Two posts on a robot's foot end its turning movement, which makes 600 a year. Each stands in a 32 mm bore through a 40 mm deck of ductile iron, and cables lie in the room below. Above the deck it carries a polyurethane sleeve, 35 mm in the bore, 60 mm outside and 24 mm high. A steel lever 24.5 mm thick, sliding just over the deck, strikes the sleeve from the side with up to 48 kN.

The blow bends the post where it leaves the deck. Acting at half the lever's height, it gives 48,000 × 12.25 / 3,220 mm³ = 183 MPa in a 32 mm section. Pre-hardened 42CrMo4 bar takes that with a wide margin and needs no heat treatment after turning.

The root is ground 0.05 mm over the bore and pressed in, so no thread weakens the section. It is 39 mm long: almost the whole deck supports it, yet it stays out of the cable room. A chamfer starts it in the bore.

The head is 36 mm across, so its shoulder sets the depth of the press, and the 35 mm sleeve grips it when stretched on. It stands 25 mm high, 1 mm above the sleeve. The post is blackened against rust.

CAD program (FreeCAD, mm):

```python
"""Stop post."""

import FreeCAD as App
import Part
from FreeCAD import Vector

PIN_PRESS = 0.05

BOX_DECK = 40
STOP_SHOULDER = 25
STOP_BUFFER = (36, 60, 24)
STOP_POST_D = 32
STOP_POST_R, STOP_POST_ROOT = (STOP_POST_D + PIN_PRESS) / 2, BOX_DECK - 1

pin = Part.makeCylinder(STOP_POST_R, STOP_POST_ROOT, Vector(0, 0, -STOP_POST_ROOT))
head = Part.makeCylinder(STOP_BUFFER[0] / 2, STOP_SHOULDER)
post = pin.fuse(head).removeSplitter().Solids[0]

end_rims = [
    e for e in post.Edges
    if abs(e.CenterOfMass.z + STOP_POST_ROOT) < 1e-4 or abs(e.CenterOfMass.z - STOP_SHOULDER) < 1e-4
]
post = post.makeChamfer(1, end_rims)

result = post
Part.show(result)
```
